Cables run up the hollow centre of a robot's turning base, inside a fixed steel tube, and rub as the robot swings. This part protects them.

- The tube stands upright, 138 mm long, with a 44 mm bore and a 50 mm outside diameter. Its edges are chamfered but hard.
- Eight cables form a bundle 35 mm across. It twists up to 165° each way, all day.
- Before that, the cables' end pieces are pulled through one by one. The largest is 32 mm across and goes first; the others are 19 mm across.
- Above the tube's top is a 54 mm bore that turns with the robot. A rubber plug closes it 5 mm above the tube.
- The part goes in from above once the tube is fitted, and must not creep down or turn.
- Some grease may reach it.
- 300 a year.

Acetal slides well, shrugs off grease and turns cleanly, so I turn the liner from acetal tube. A bore of 39 mm leaves 2 mm all round the bundle and passes the 32 mm end piece while it is empty, then the 19 mm ones beside the cables already in it.

It is 144 mm long and stands 3 mm beyond the steel at both ends, so no cable touches a steel edge. Both mouths have a 1.2 mm chamfer. At the top a collar of 50 mm rests on the tube and stops the liner from sliding down. It clears the turning bore by 2 mm all round and the rubber plug by 2 mm.

A press fit over the full length would be hard to push home in a wall this thin. Only the top 12 mm is tight, 0.08 mm over the bore. Below that the outside is 43.7 mm and drops in freely.

The part in build123d (millimetres):

```python
"""Tube liner, upright as in the robot. Z = 0 is the underside of the robot's base; the steel tube stands from Z = 103 to 241."""

import math
from build123d import *

LEAD_IN = 0.5  # chamfer at every seat and spigot
RAMP, RAMP_ANGLE = 2, 30  # longer lead-in of a seat that an O-ring enters
RAMP_W = RAMP * math.tan(math.radians(RAMP_ANGLE))
PITCH = {3: 0.5, 4: 0.7, 5: 0.8, 6: 1, 8: 1.25, 10: 1.5, 12: 1.75, 16: 2}  # ISO 261 coarse
GROOVE_W = 2.8
DECK_UNDER = 109
TUBE_D = 50
TUBE_BORE = 44
TUBE_FLANGE_T = 6
TUBE_TOP = 241
TUBE_LINER_BORE, TUBE_LINER_OVER = 39, 3  # the liner stands that far beyond both ends
TUBE_LINER_LAND, TUBE_LINER_PRESS = 12, 0.08  # it is tight in the tube under its collar


def grid(w, h, x=0, y=0):
    return [(x + i * w / 2, y + j * h / 2) for i, j in ((1, 1), (-1, 1), (-1, -1), (1, -1))]


def outline(points, plane=Plane.XY):
    """A face through the points; a third number rounds that corner."""
    with BuildSketch(plane) as sketch:
        with BuildLine():
            Polyline(*[p[:2] for p in points], close=True)
        make_face()
        for p in points:
            if len(p) > 2 and p[2]:
                fillet(sketch.vertices().sort_by_distance((*p[:2], 0))[0], p[2])
    found = sketch.sketch.face()
    return found if found.normal_at().dot(plane.z_dir) > 0 else -found


def chamfered(profile):
    """A turned profile of (diameter, z) as points (radius, z); a third number chamfers that corner."""
    points, found = [Vector(p[0] / 2, p[1]) for p in profile], []
    for k, p in enumerate(profile):
        sides = (points[k - 1], points[(k + 1) % len(points)]) if len(p) > 2 else ()
        found += [points[k] + (side - points[k]).normalized() * p[2] for side in sides] or [points[k]]
    return [(p.X, p.Y) for p in found]


def spin(profile, plane=Plane.XY, mode=Mode.ADD):
    """Revolves a turned profile about the plane's normal."""
    section = outline(chamfered(profile), Plane(plane.origin, x_dir=plane.x_dir, z_dir=-plane.y_dir))
    return revolve(section, Axis(plane.origin, plane.z_dir), mode=mode)


def rod(d, z0, z1, plane=Plane.XY, points=((0, 0),), mode=Mode.ADD):
    with Locations(*[plane.location * Pos(x, y, (z0 + z1) / 2) for x, y in points]):
        Cylinder(d / 2, abs(z1 - z0), mode=mode)


def machine(cuts):
    """Takes the machined features away from the part that is being built."""
    for cut in cuts.values():
        if cut.kind == "pocket":
            for x, y in cut.points:
                extrude(outline([(*p, cut.d[2]) for p in grid(*cut.d[:2], x, y)], cut.face), cut.depth, mode=Mode.SUBTRACT)
        elif cut.kind == "slot":
            with BuildSketch(cut.face) as slot:
                SlotCenterPoint(Vector(*cut.points[0]) / 2 + Vector(*cut.points[1]) / 2, cut.points[1], cut.d)
            extrude(slot.sketch, cut.depth, dir=-cut.face.z_dir, mode=Mode.SUBTRACT)
        elif cut.boss:
            spin([(cut.boss, 0), (cut.d, 0), (cut.d, cut.depth), (cut.boss, cut.depth)], cut.face, Mode.SUBTRACT)
        elif cut.kind == "face":
            rod(cut.d, 0, cut.depth, cut.face, cut.points, Mode.SUBTRACT)
        elif cut.kind == "seat":
            long, wide = (RAMP, RAMP_W) if cut.ramp else (LEAD_IN, LEAD_IN)
            spin([(0, -cut.depth), (cut.d, -cut.depth), (cut.d, -long), (cut.d + 2 * wide, 0), (0, 0)], cut.face, Mode.SUBTRACT)
        elif cut.kind == "groove":
            spin([(cut.d, 0), (cut.d + 2 * GROOVE_W, 0), (cut.d + 2 * GROOVE_W, -cut.depth), (cut.d, -cut.depth)], cut.face, Mode.SUBTRACT)
        elif cut.kind == "recess":
            for at in cut.at():
                spin([(0, -cut.depth - 0.3 * cut.d), (cut.d, -cut.depth), (cut.d, 0), (0, 0)], Plane(at), Mode.SUBTRACT)
        else:
            rod(cut.d, -cut.depth, 0, cut.face, cut.points, Mode.SUBTRACT)
            if cut.kind == "tap":
                pitch = cut.pitch or PITCH[cut.d]
                rod(tap_drill(cut.d, pitch), -cut.depth - 3 * pitch, 0, cut.face, cut.points, Mode.SUBTRACT)
            elif cut.kind == "ream blind":  # the reamer's and the drill's run-out
                for d, past in ((cut.d, 1), (cut.d - 0.2, 2)):
                    rod(d, -cut.depth - past, 0, cut.face, cut.points, Mode.SUBTRACT)


def tap_drill(d, pitch):
    return round(d - pitch + 0.01, 1)


TUBE_FOOT = DECK_UNDER - TUBE_FLANGE_T
TUBE_LINER_Z = (TUBE_FOOT - TUBE_LINER_OVER, TUBE_TOP + TUBE_LINER_OVER)
TUBE_LINER = [(TUBE_LINER_BORE, TUBE_LINER_Z[0], 1.2), (TUBE_BORE - 0.3, TUBE_LINER_Z[0], 0.5), (TUBE_BORE - 0.3, TUBE_TOP - TUBE_LINER_LAND - 1), (TUBE_BORE + TUBE_LINER_PRESS, TUBE_TOP - TUBE_LINER_LAND),
              (TUBE_BORE + TUBE_LINER_PRESS, TUBE_TOP), (TUBE_D, TUBE_TOP, 0.4), (TUBE_D, TUBE_LINER_Z[1]), (TUBE_LINER_BORE, TUBE_LINER_Z[1], 1.2)]
profile = TUBE_LINER
cuts = {}

with BuildPart() as piece:
    spin(profile)
    machine(cuts)

result = piece.part
```
